A camera shelf must be joined to the arm that tilts it, and be adjustable fore and aft by about 14 mm. All positions are from the tilt axis, y forward, z up. The arm is a 5 mm plate; its countersunk M4 screws arrive at y -33 and -61, z -64. On the other side the shelf's root, y -120 to -76 and z -78 to -66, has M4 threads at y -108 and -88, and 3 mm dowels 35 mm apart at y -115.5 and -80.5, all at z -72. The dowels stand out 4 mm. The camera and a push load the shelf with 120 N, 58 mm out from the arm. Indoors, visible. 400 pieces a year.

Between shelf and arm this piece is mainly twisted: 120 N about 55 mm outside its middle is 6.7 N m. A flat bar of 28 x 5 mm takes that with about 32 MPa between its holes, so I mill it from 6061 bar, 100 mm long, and paint it.

Four M4 threads at 14 mm pitch, y -33 to -75, meet the arm's two screws. Using the first and third, or the second and fourth, shifts the shelf by 14 mm.

The shelf's screws are countersunk from the arm's side, so the shelf can slide forward behind the arm without a head in the way. One dowel has a round 3 mm hole and the other a slot 0.5 mm longer than wide, so a small error in their spacing doesn't stop assembly. One upper corner has a 2.5 mm chamfer.

The part in build123d (millimetres):

```python
"""Rail. Its x and y are the brief's y and z, from the tilt axis; z = 0 is the face on the arm, and z rises toward the shelf."""

from build123d import *

CLEAR = {2: 2.2, 2.5: 2.7, 3: 3.4, 4: 4.5, 5: 5.5, 6: 6.6}
CSK = {2: 3.8, 2.5: 4.7, 4: 8.96, 5: 11.2}       # heads of ISO 7046 (M2, M2.5) and ISO 10642
DOWEL_SHIFT = 0.5                                # of two dowels one stands in a round hole, the other in a slot this much longer than wide
GUIDE_PLAY = 0.05
RAIL_T = 5
RAIL_REAR = -120
RAIL_FRONT = -20
RAIL_TOP = -50
RAIL_LOW = -78
RAIL_CHAMFER = 2.5
RAIL_MID = (RAIL_TOP + RAIL_LOW) / 2
RAIL_HOLES = [(-33 - 14 * k, RAIL_MID) for k in range(4)]   # the spare two shift the shelf fore and aft
SHELF_W = 44
SHELF_Z = -66
SHELF_Y = RAIL_REAR + SHELF_W / 2
SHELF_SCREWS = [(SHELF_Y + s * 10, (SHELF_Z + RAIL_LOW) / 2) for s in (-1, 1)]
SHELF_DOWELS = [(SHELF_Y + s * 17.5, (SHELF_Z + RAIL_LOW) / 2) for s in (-1, 1)]
SHELF_DOWEL = 3


def dowel_slot(dowel, at, way):
    """For the second of two dowels; way: the angle of the line on which both stand."""
    with BuildSketch() as outline:
        with Locations(at):
            SlotCenterToCenter(DOWEL_SHIFT, dowel + GUIDE_PLAY, rotation=way)
    return outline.sketch


def places(plane, points):
    return [plane.location * Pos(*point) for point in points]


def facing_down(z):
    """Its points are (y, x)."""
    return Plane.YX.offset(-z)


def swapped(points):
    return [(b, a) for a, b in points]


RAIL_SLOT = (SHELF_DOWEL, SHELF_DOWELS[1], 0)


def rail_outline():
    with BuildSketch() as outline:
        with Locations((RAIL_REAR, RAIL_LOW)):
            Rectangle(RAIL_FRONT - RAIL_REAR, RAIL_TOP - RAIL_LOW, align=Align.MIN)
        chamfer(outline.vertices().sort_by_distance((RAIL_REAR, RAIL_TOP, 0))[0], RAIL_CHAMFER)
    return outline.sketch


with BuildPart() as rail:
    extrude(rail_outline(), RAIL_T)
    with Locations(*RAIL_HOLES):
        Hole(2, RAIL_T)
    with Locations(SHELF_DOWELS[0]):
        Hole(SHELF_DOWEL / 2, RAIL_T)
    extrude(dowel_slot(*RAIL_SLOT), RAIL_T, mode=Mode.SUBTRACT)
    with Locations(*places(facing_down(0), swapped(SHELF_SCREWS))):
        CounterSinkHole(CLEAR[4] / 2, CSK[4] / 2, RAIL_T, 90)

result = rail.part
```
